- The fixed half of the end stop for a robot's turning base. A steel tongue on the turning part hits it from either side.
- Datum: the midpoint between two M16 threads, 64 mm apart and level, in an upright machined face. A ledge lies 20.5 mm below them. The recess is 124 mm wide.
- The tongue's tip passes 19 mm above the datum. The tongue slants outward on its way down: its inner face is 8 mm from the machined face at a height of 50 mm, and 26 mm at the tip.
- At the end of normal travel, ±170°, the tongue's near flank stands about 12 mm from the centre plane at a height of 50 mm, and further away lower down. It must not touch yet, but must be caught right after.
- Worst blow: 42 kN sideways, centred 40 mm above the datum. The block must survive it; the tongue may bend.
- Splashes and oil mist. 3,000 a year.

The block must outlast the tongue, so its upright nose decides the material. The nose tapers from 24 mm at the foot to 22 mm at the top, which clears the tongue at 170° by 1.3 mm, and rises to 50 mm with rounded top corners. It leaves the foot at 16 mm, so the blow has a lever of 24 mm. In 25 mm plate that gives 42,000 × 24 / (25 × 24² / 6) = 420 MPa. The slanting tongue strikes about 7 mm outside the plate's middle, and the twist brings this to about 450 MPa. Structural steel S355 would yield; tempered 42CrMo4, good for 650 MPa at this thickness, doesn't. A 5 mm radius eases each root.

A straight nose, 24 mm wide all the way up, could touch the tongue before 170°: the 17.5 mm screw holes let the block sit 0.75 mm off centre, and the gap would be only 0.4 mm. At the foot the nose keeps its 24 mm: the tongue touches near the top first, and a blow at the very tip gives 42,000 × 34 / (25 × 24² / 6) = 595 MPa, which the steel still bears. At 22 mm it would be about 710 MPa, which it doesn't. At assembly the nose is centred between the tongue's two 170° positions before the screws are tightened.

The foot is 100 mm wide and ends at 16 mm, about 3 mm under the passing tongue. Two M16 screws hold it. If the blow lands at the very tip, each sees 42 × 50 / 64 = 33 kN up or down and 21 kN sideways, together 39 kN.

The outline is laser-cut from plate that is already tempered, so nothing distorts in hardening afterwards. The cut leaves a thin, brittle skin that could crack under the blow, so the nose's flanks and roots are cut 1 mm full and milled to size. Then it is drilled and painted.

CAD program (CadQuery, mm):

```python
"""J1 stop block. The origin is the brief's datum; Y points up, and Z away from the machined face."""

import cadquery as cq

CLEARANCE = {16: 17.5}

# The nose is 24 wide at its root to bear the blow, and 22 at its top to clear the tongue at 170 degrees
STOP_BLOCK_OUTLINE = [(-50, -20, 4), (50, -20, 4), (50, 16, 8), (12, 16, 5), (11, 50, 3), (-11, 50, 3), (-12, 16, 5), (-50, 16, 8)]
STOP_BLOCK_BOLTS = [(-32, 0), (32, 0)]
thickness = 25

part = cq.Workplane("XY").polyline([(x, y) for x, y, r in STOP_BLOCK_OUTLINE]).close().extrude(thickness)
for x, y, r in STOP_BLOCK_OUTLINE:
    part = part.edges(cq.selectors.NearestToPointSelector((x, y, thickness / 2))).fillet(r)

result = (
    part.faces(">Z")
    .workplane(origin=(0, 0, 0))
    .pushPoints(STOP_BLOCK_BOLTS)
    .hole(CLEARANCE[16])
)
```
